This is the front half of a one-button infrared remote for a toy, and it should carry the board and the button without loose pieces. Heights are from the seam, positions from the middle with y toward the nose. The outline is 20 x 39.4 mm and the half may rise 6 mm.

A 0.8 mm circuit board lies with its underside on the seam and has 1.4 mm holes at x ±5.2, y 12 and 2.4. Its switch has a plunger topping out at +2.7 mm at y 11.4, which needs 1.6 N and moves 0.2 mm. The back half has a lip 1.0 mm high, 1.15 mm in from the outline. Its two 1.4 mm thread-forming screws arrive at y 1.2 and y -15.2, bear through webs whose tops are at -2.6 mm, and have their thread between +0.05 and +2.85 mm. The board leaves both places open. A 12.5 mm coin cell lies between them at y -7. A 3 mm diode looks out at the nose, its axis 0.2 mm below the seam. We make 500,000 a year.

I cut the button out of the face itself, so there is no cap to lose. A slit 0.4 mm wide runs round a 7.4 mm disc and down both sides of a neck 2.4 mm wide. The neck is thinned to 1.0 mm and bends over about 1.6 mm. The switch lies 7 mm from the hinge, so 0.2 mm there is 1.6 degrees, and the neck strains 1.0 x 0.029 / (2 x 1.6) = 0.9%. ABS takes that. Bending it adds roughly 1.2 N to the switch's 1.6 N. A small pip under the button rests on the plunger.

The shell is moulded with 1.0 mm walls. Four studs pass through the board's holes and are melted into 2.6 mm heads, which hold the board for good.

Two bosses reach down to the back's webs, with 1.1 mm pilots where the thread bites and wider mouths below for a thread that is undone. They flank the coin cell and guide it as it slides in.

CAD program (build123d, mm):

```python
"""Remote front. z = 0 is the back half's outer face; the seam, from which the brief counts heights, is at z = 4.9."""

from math import cos, radians, sin, tan
from build123d import *

DRAFT, SEAT_DRAFT = 1, 0.6  # degrees; the less on the screw bosses and in their mouths
LEAD_IN, INSIDE_CORNER = 0.3, 0.3
PILOT_D = 1.1
CLEARANCE_D = 1.7
DIODE_D = 3
BOARD_T = 0.8
REMOTE_OUTLINE = ((0, -19.8), (8.5, -17.5), (10, -15.6), (10, 14.6), (7.9, 17), (2.4, 19.7))  # right half
REMOTE_H, REMOTE_SEAM, REMOTE_WALL = 9, 4.9, 1.0
REMOTE_CORNER, REMOTE_EDGE = 1.6, 0.8
BUTTON_Y, BUTTON_R, NECK_W, NECK_Y = 9.7, 3.7, 2.4, 4.4
SLIT_W, SLIT_FLARE = 0.4, 0.35
NECK_T = 1.0
BEZEL_R, BEZEL_H = 7.1, 0.25
BEZEL_SLOT_R, BEZEL_SLOT_W, BEZEL_SLOT_ARC, BEZEL_SLOT_FIRST = 6.4, 0.5, 17, 110
PANEL_HALF, PANEL_Y, PANEL_BOW, PANEL_H = 8.4, (-15.9, 0), 1, 0.2
WAIST_L = 3.7
REMOTE_SCREW_Z = 1.25
REMOTE_BOSS_D = 3.4
REMOTE_BOSS_Z = 2.3
REMOTE_PINS = ((-5.2, 12), (5.2, 12), (-5.2, 2.4), (5.2, 2.4))  # heat-staked over the board
STUD_D = 1.2
STUD_SEAT_D = 1.9
STAKE_D = 2.6
STAKE_H = 0.5
REMOTE_PLAY = 0.25
COIN_D = 12.5
COIN_Y = -7
TACT_SIZE = (4.2, 2.8, 1.4)
PLUNGER_H = 0.5
TACT_Y, PIP_D = 11.4, 1.4  # near the button's free end, to spare its neck
REMOTE_DIODE_Y = 14
REMOTE_BOARD_TOP = REMOTE_SEAM + BOARD_T
REMOTE_CEILING = REMOTE_H - REMOTE_WALL
REMOTE_SCREWS = [(0, COIN_Y + way * ((COIN_D + REMOTE_BOSS_D) / 2 + REMOTE_PLAY)) for way in (1, -1)]


def polar(r, bearing, side=0):
    """The point r out along a bearing, and side to the left of it."""
    c, s = cos(radians(bearing)), sin(radians(bearing))
    return (r * c - side * s, r * s + side * c)


def at(r, bearing, z=0):
    """A place r out along a bearing, its x pointing outward."""
    return Location((*polar(r, bearing), z), (0, 0, bearing))


def lean(height, draft=DRAFT):
    return height * tan(radians(draft))


def facing_down(z):
    return Plane((0, 0, z), x_dir=(1, 0, 0), z_dir=(0, 0, -1))


def turned(section):
    """A solid of revolution about z, from the corners (r, z) of its section."""
    with BuildPart() as solid:
        with BuildSketch(Plane.XZ):
            Polygon(*section, align=None)
        revolve(axis=Axis.Z)
    return solid.part


def post(d, z0, z1, draft=DRAFT):
    """A round post from its root at z0 to its tip at z1, where it is d across."""
    return turned([(0, z0), (d / 2 + lean(abs(z1 - z0), draft), z0), (d / 2, z1), (0, z1)])


def bore(d, mouth, end, lead_in=LEAD_IN, draft=0):
    """A hole with a lead-in at its mouth."""
    inward = lead_in if end > mouth else -lead_in
    return turned([(0, mouth), (d / 2 + lead_in / 2, mouth), (d / 2, mouth + inward), (d / 2 - lean(abs(end - mouth) - lead_in, draft), end), (0, end)])


def rib(x0, x1, w, z0, z1, draft=DRAFT):
    """A rib along x from its root at z0, where it is w wide, to z1; drafted all round."""
    with BuildPart() as solid:
        with BuildSketch(Plane.XY.offset(z0) if z1 > z0 else facing_down(z0)):
            with Locations(((x0 + x1) / 2, 0)):
                Rectangle(x1 - x0, w)
        extrude(amount=abs(z1 - z0), taper=draft)
    return solid.part


def prism(section, x0, x1):
    """A bar along x, from the corners (y, z) of its section."""
    with BuildPart() as solid:
        with BuildSketch(Plane.YZ.offset(x0)):
            Polygon(*section, align=None)
        extrude(amount=x1 - x0, dir=(1, 0, 0))
    return solid.part


def remote_plan(inset):
    corners = [*REMOTE_OUTLINE, *[(-x, y) for x, y in REMOTE_OUTLINE[:0:-1]]]
    with BuildSketch() as plan:
        Polygon(*corners, align=None)
        if inset:
            offset(amount=-inset, kind=Kind.INTERSECTION)
        fillet(plan.vertices(), max(REMOTE_CORNER - inset, 0.5))
    return plan.sketch


def remote_half(z, side=0):
    """One half of the remote's body from the seam to its face at z; with side, the room inside a side wall so thick."""
    up = z > REMOTE_SEAM
    plan = remote_plan(side)
    with BuildPart() as half:
        extrude(Pos(0, 0, REMOTE_SEAM) * plan, amount=abs(z - REMOTE_SEAM) - (REMOTE_WALL if side else 0), dir=(0, 0, 1 if up else -1))
        draft(half.faces() - half.faces().filter_by(Axis.Z), Plane.XY.offset(REMOTE_SEAM), DRAFT if up else -DRAFT)
        fillet(half.faces().sort_by(Axis.Z)[-1 if up else 0].edges(), INSIDE_CORNER if side else REMOTE_EDGE)
    return half.part


def remote_eye():
    """The opening for the infrared diode, half in each shell."""
    with BuildPart() as eye:
        with BuildSketch(Plane.XZ.offset(-REMOTE_DIODE_Y)):
            with Locations((0, REMOTE_SEAM)):
                Circle(DIODE_D / 2 + 0.3)
        extrude(amount=-8)
    return eye.part


def button_slit():
    """Runs round the button and down both sides of its neck, by which the button stays one with the shell."""
    top, low = REMOTE_H + BEZEL_H, REMOTE_CEILING

    def section(edge):
        return [(edge - SLIT_FLARE / 2, low), (edge + SLIT_W + 1.5 * SLIT_FLARE, low), (edge + SLIT_W, top), (edge, top)]

    side = [(NECK_W / 2 - SLIT_FLARE / 2, low), (NECK_W / 2, top)]
    length = BUTTON_Y - NECK_Y
    along_neck = at(0, 270)
    with BuildPart() as straight:
        for hand in (1, -1):
            add(along_neck * prism([(hand * y, z) for y, z in section(NECK_W / 2)], 0, length))
        add(turned([(0, low), section(BUTTON_R)[0], (BUTTON_R, top), (0, top)]), mode=Mode.SUBTRACT)
    with BuildPart() as slit:
        add(turned(section(BUTTON_R)))
        add(along_neck * prism([*side, *[(-y, z) for y, z in side[::-1]]], 0, length), mode=Mode.SUBTRACT)
        add(straight.part)
    return Pos(0, BUTTON_Y) * slit.part


def neck_relief():
    """Thins the button's neck from within, so that it bends."""
    return Pos(0, BUTTON_Y) * at(0, 270) * rib(BUTTON_R - 1.5, BUTTON_Y - NECK_Y + 0.3, NECK_W + 2 * SLIT_W, REMOTE_CEILING, REMOTE_H + BEZEL_H - NECK_T, 30)


staked = True  # drawn with the heads melted over the board; for the mould set False: plain studs to 2.35 below the seam

ceiling, seat = REMOTE_CEILING, REMOTE_BOARD_TOP
thread_z = REMOTE_SCREW_Z + WAIST_L
with BuildPart() as front:
    add(remote_half(REMOTE_H))
    # bezel round the button, and the raised panel
    with BuildSketch(Plane.XY.offset(REMOTE_H)):
        with Locations((0, BUTTON_Y)):
            Circle(BEZEL_R)
    extrude(amount=BEZEL_H, taper=30)
    with BuildSketch(Plane.XY.offset(REMOTE_H)):
        with BuildLine():
            low = ThreePointArc((-PANEL_HALF, PANEL_Y[0]), (0, PANEL_Y[0] - PANEL_BOW), (PANEL_HALF, PANEL_Y[0]))
            high = ThreePointArc((-PANEL_HALF, PANEL_Y[1]), (0, PANEL_Y[1] + PANEL_BOW), (PANEL_HALF, PANEL_Y[1]))
            Line(low @ 0, high @ 0)
            Line(low @ 1, high @ 1)
        make_face()
    extrude(amount=PANEL_H, dir=(0, 0, 1))
    add([remote_half(REMOTE_H, REMOTE_WALL), remote_eye()], mode=Mode.SUBTRACT)
    # the button, with a pip that lies on the switch; three slots in the bezel
    add([button_slit(), neck_relief()], mode=Mode.SUBTRACT)
    add(Pos(0, TACT_Y) * post(PIP_D, ceiling, seat + TACT_SIZE[2] + PLUNGER_H, 10))
    with BuildSketch(Plane.XY.offset(ceiling)):
        with Locations((0, BUTTON_Y)):
            for k in range(3):
                start = BEZEL_SLOT_FIRST + 120 * k - BEZEL_SLOT_ARC / 2
                SlotArc(Edge.make_circle(BEZEL_SLOT_R, start_angle=start, end_angle=start + BEZEL_SLOT_ARC), BEZEL_SLOT_W)
    extrude(amount=2 * REMOTE_WALL, dir=(0, 0, 1), mode=Mode.SUBTRACT)
    # screw bosses, whose wide mouths take the thread of an undone screw
    with Locations(*REMOTE_SCREWS):
        add(post(REMOTE_BOSS_D, ceiling, REMOTE_BOSS_Z, SEAT_DRAFT))
        add(bore(CLEARANCE_D, REMOTE_BOSS_Z, thread_z + 0.2, draft=SEAT_DRAFT), mode=Mode.SUBTRACT)
        add(post(PILOT_D, thread_z, ceiling + 0.3, 0), mode=Mode.SUBTRACT)
    with Locations(*REMOTE_PINS):
        add(post(STUD_SEAT_D, ceiling, seat))
        add(post(STUD_D, seat, REMOTE_SEAM, 0))
        add(post(STAKE_D, REMOTE_SEAM, REMOTE_SEAM - STAKE_H, 0) if staked else post(STUD_D, REMOTE_SEAM, REMOTE_SEAM - STAKE_H * (STAKE_D / STUD_D) ** 2, 0))

result = front.part
```
